- Hollow last shaft of a welding robot: it turns the torch, and the torch cable passes through it. z runs upward from the torch's mounting face.
- Torch holder: four M4 on a 48 mm circle, and one 5 mm dowel on the same circle, 7 mm deep.
- Lip seal for a 60 mm shaft, from z 3 to 9.
- Driving gear: module 1.25, 64 teeth, from z 14 to 24, 80 mm away, ratio 1 to 1.
- Two angular contact bearings with spacer, bore 50 mm, from z 33.7 to 59.7, inner rings 55.6 mm across; an M50 × 1.5 lock nut, 7 mm thick, above.
- Cable and a lead need a 32 mm passage.
- Peak torque 18 N m. The wire tip is 75 mm off the axis and may have 0.2 mm of play.
- 400 a year.

Play at the gear shows at the wire tip almost twofold, so the teeth decide how this shaft is made. Each gear is cut 0.04 mm thin, and the pair gives 0.08 × 75 / 40 = 0.15 mm at the tip. Hardening afterwards would distort that. I take 42CrMo4 tempered as sold, turn and grind the shaft first, and hob the teeth last. The tooth force is 18 / 0.04 = 450 N, about 86 MPa at the root, which tempered steel carries.

The gear is one piece with the shaft. Its neighbours, 60 mm for the seal and 55.6 mm as the bearings' shoulder, lie below the root circle, so the hob runs out on both sides.

A 36 mm bore passes the cable and leaves a 7 mm wall under the bearings. The bearing seat continues into the M50 thread, and the nut pulls both inner rings against the shoulder. Seat and seal track are ground. In the lower face, the M4 threads have 4 mm of metal on either side.

The model, in CadQuery:

```python
"""Twist shaft."""

import math
import cadquery as cq

TWIST_Z = -175
LEAD_IN = 0.5
GRIP = 0.01  # a pressed bearing's bore in its housing is this much under the ring, and its journal half as much over
TORCH_DOWEL = (5, 60)
PITCH = {3: 0.5, 4: 0.7, 5: 0.8, 6: 1, 8: 1.25, 10: 1.5, 12: 1.75, 14: 2, 16: 2}
TWIST_REDUCER_REACH = 10
TWIST_SEAL_SHAFT = 60
TWIST_BEARING_BORE, TWIST_BEARING_WIDTH, TWIST_BEARING_INNER_RING = 50, 8, 55.6
# after the reducer, so it is cut last, in tempered steel; its backlash is 0.15 at the wire's tip
GEAR_MODULE, GEAR_TEETH, GEAR_WIDTH, GEAR_BACKLASH = 1.25, 64, 10, 0.04
WRIST_CEILING = -141
TWIST_BORE = 36
SPACER_L = 10
LOCK_NUT = (58, 7)
NIP = 0.3
TORCH_PCD = 48
HOLDER_L = 48


def polar(radius, degrees):
    return radius * math.cos(math.radians(degrees)), radius * math.sin(math.radians(degrees))


def tooth_gap(module, teeth, backlash, z0, z1):
    """The gap between the first tooth, which lies on x, and the second; involute of 20 degrees."""
    pitch, pressure = module * teeth / 2, math.radians(20)
    base, tip, root = pitch * math.cos(pressure), pitch + 1.2 * module, pitch - 1.25 * module

    def flank(radius, side):
        roll = math.acos(min(base / radius, 1))
        half = (math.pi * module / 2 + backlash) / (2 * pitch) - math.tan(pressure) + pressure + math.tan(roll) - roll
        return polar(radius, 180 / teeth + side * math.degrees(half))

    rising, falling = ([flank(r, side) for r in (root, (root + tip) / 2, tip)] for side in (-1, 1))
    return (
        cq.Workplane("XY", origin=(0, 0, z0))
        .moveTo(*rising[0])
        .threePointArc(rising[1], rising[2])
        .lineTo(*falling[2])
        .threePointArc(falling[1], falling[0])
        .close()
        .extrude(z1 - z0)
    )


BEARING_STACK = 2 * TWIST_BEARING_WIDTH + SPACER_L
TWIST_GEAR_Z = WRIST_CEILING - TWIST_REDUCER_REACH - GEAR_WIDTH - TWIST_Z  # above the torch flange
TWIST_BEARING_Z = WRIST_CEILING - NIP - TWIST_Z
TWIST_TOP = TWIST_BEARING_Z + BEARING_STACK + LOCK_NUT[1] + 1
TORCH_PIN_END = (TORCH_DOWEL[1] - HOLDER_L + 2) / 2
TWIST_JOURNAL = TWIST_BEARING_BORE + GRIP / 2

# the turned blank, with a lead-in on every outside corner
seal_r, gear_r = TWIST_SEAL_SHAFT / 2, GEAR_MODULE * (GEAR_TEETH + 2) / 2
shoulder_r, journal_r, bore_r = TWIST_BEARING_INNER_RING / 2, TWIST_JOURNAL / 2, TWIST_BORE / 2
gear_top = TWIST_GEAR_Z + GEAR_WIDTH
profile = [
    (bore_r + LEAD_IN, 0),
    (seal_r - LEAD_IN, 0),
    (seal_r, LEAD_IN),
    (seal_r, TWIST_GEAR_Z),
    (gear_r - LEAD_IN, TWIST_GEAR_Z),
    (gear_r, TWIST_GEAR_Z + LEAD_IN),
    (gear_r, gear_top - LEAD_IN),
    (gear_r - LEAD_IN, gear_top),
    (shoulder_r, gear_top),
    (shoulder_r, TWIST_BEARING_Z - LEAD_IN),
    (shoulder_r - LEAD_IN, TWIST_BEARING_Z),
    (journal_r, TWIST_BEARING_Z),
    (journal_r, TWIST_TOP - LEAD_IN),
    (journal_r - LEAD_IN, TWIST_TOP),
    (bore_r + LEAD_IN, TWIST_TOP),
    (bore_r, TWIST_TOP - LEAD_IN),
    (bore_r, LEAD_IN),
]
shaft = cq.Workplane("XZ").polyline(profile).close().revolve(360, (0, 0, 0), (0, 1, 0))

# torch screws: M4 thread, then the tapping drill's run-out
screw, depth = 4, 10
shaft = (
    shaft.copyWorkplane(cq.Workplane("XY"))
    .polarArray(TORCH_PCD / 2, 45, 360, 4)
    .circle(screw / 2)
    .cutBlind(depth)
    .copyWorkplane(cq.Workplane("XY"))
    .polarArray(TORCH_PCD / 2, 45, 360, 4)
    .circle((screw - PITCH[screw]) / 2)
    .cutBlind(depth + 2 * PITCH[screw])
)

# one dowel clocks flange, holder and torch
shaft = (
    shaft.copyWorkplane(cq.Workplane("XY"))
    .pushPoints([(-TORCH_PCD / 2, 0)])
    .circle(TORCH_DOWEL[0] / 2)
    .cutBlind(TORCH_PIN_END + 1)
)

# teeth
gap = tooth_gap(GEAR_MODULE, GEAR_TEETH, GEAR_BACKLASH, TWIST_GEAR_Z - 0.1, gear_top + 0.1).val()
gaps = (
    cq.Workplane("XY")
    .polarArray(0, 0, 360, GEAR_TEETH)
    .eachpoint(lambda place: gap.moved(place))
)

result = shaft.cut(gaps)
```
